About 660 W of heat has to leave a copper current bar, 150 mm wide and 19 mm thick, through water at 3 bar and 4 L/min. The water line lies in a groove that will be milled into the bar's underside to suit it, no more than 10 mm deep, and nothing may stand proud, because the bar rests on thin pads. Measured along the bar from the column's front face, the straight stretch of underside reaches 1,640 mm forward and 270 mm back; both hoses connect inside the column, 230 mm back, one on each side, pushed 32 mm on to ends that finish 125 mm from the bar's centre line. Thirty bars are built a year.

Both hoses sit at the rear, so the water must go out and come back: a hairpin of copper tube, bent from one length of about 3.9 m with no joint under the bar. Copper conducts the heat and takes soft solder, which can fill the groove round it.

The tube is 10 mm outside with a 1 mm wall, so it lies flush. Through the 8 mm bore 4 L/min runs at 1.3 m/s. The loss is roughly 0.03 x 3.9 / 0.008 x 0.9 kPa = 13 kPa, small against 3 bar. The water warms by 660 / (0.067 x 4,190) = 2.4 K.

The legs lie 40 mm either side of the centre line, so no copper across the bar is more than 40 mm from one. They run 1,610 mm forward.

All four bends have a 30 mm radius, three tube diameters, which keeps the bore open. The ends stand 50 mm clear of the bar for the hoses.

The part in CadQuery (millimetres):

```python
"""Cooling tube."""

import cadquery as cq

COOLER_D = 10
COOLER_WALL = 1
COOLER_R = 30
COOLER_X, COOLER_Y, COOLER_END_X = 40, (-1610, 230), 125

low, high = COOLER_Y
path = (
    cq.Workplane("XY")
    .moveTo(COOLER_END_X, high)
    .lineTo(COOLER_X + COOLER_R, high)
    .tangentArcPoint((COOLER_X, high - COOLER_R), relative=False)
    .lineTo(COOLER_X, low + COOLER_R)
    .tangentArcPoint((COOLER_X - COOLER_R, low), relative=False)
    .lineTo(-COOLER_X + COOLER_R, low)
    .tangentArcPoint((-COOLER_X, low + COOLER_R), relative=False)
    .lineTo(-COOLER_X, high - COOLER_R)
    .tangentArcPoint((-COOLER_X - COOLER_R, high), relative=False)
    .lineTo(-COOLER_END_X, high)
)

result = (
    cq.Workplane("YZ", origin=(COOLER_END_X, high, 0))
    .circle(COOLER_D / 2)
    .circle(COOLER_D / 2 - COOLER_WALL)
    .sweep(path)
)
```
